- Job: keep rain and dust out where a cable loom passes from a drone's arm bracket into its electronics bay.
- Datum: the loom's axis; width is level, height is up.
- The bracket's back face is flat from 16 mm on one side of the axis to 14 mm on the other, between its rounded corners. A 19 mm sponge sleeve round the loom ends flush with it.
- The bay's wall stands 2.4 mm from that face at its rim, and leans away by 1 degree below. Its notch is 10 mm wide, 12 at the top, and runs from 9 mm below the axis to the wall's rim 20 mm above.
- The loom arrives with a 15.6 × 8.2 mm plug fitted, which must pass.
- No outside load; both faces stay put in use.
- 2,400 a year.

The gap is narrow, flat and fixed, so a piece of self-adhesive closed-cell foam fills it. Die cutting gives the outline in one stroke, with no mould.

The foam is 4 mm thick and is squeezed to 2.4 mm at the rim, by 40%, which takes up the moulded wall's slope and tolerance. It is 28 mm wide, centred on the loom, and so stays on the bracket's flat face. It reaches up to the wall's rim and 13 mm down, 4 mm past the notch's floor. At the top it still overlaps the 12 mm notch by 8 mm on each side.

The opening is 10 × 18 mm with rounded corners. The plug passes through it, as the soft foam gives a little at the corners, and the sleeve's end closes what is left round the wires. Foam covers the open notch above.

The part in CadQuery (millimetres):

```python
"""Fork gasket. Shuts the shell's notch round the end of the loom's sleeve."""

import cadquery as cq

FORK_H = 42
RIM_GAP = 1
FORK_FOAM = 4
FORK_FOAM_W = 28
FORK_FOAM_LOW = -13
SHELL_H = FORK_H - 2 * RIM_GAP
LOOM_WAY = (10, 18)

outside = (
    cq.Workplane("XY")
    .center(0, (SHELL_H / 2 + FORK_FOAM_LOW) / 2)
    .rect(FORK_FOAM_W, SHELL_H / 2 - FORK_FOAM_LOW)
    .extrude(FORK_FOAM)
    .edges("|Z")
    .fillet(1)
)
inside = cq.Workplane("XY").rect(*LOOM_WAY).extrude(FORK_FOAM).edges("|Z").fillet(4)

result = outside.cut(inside)
```
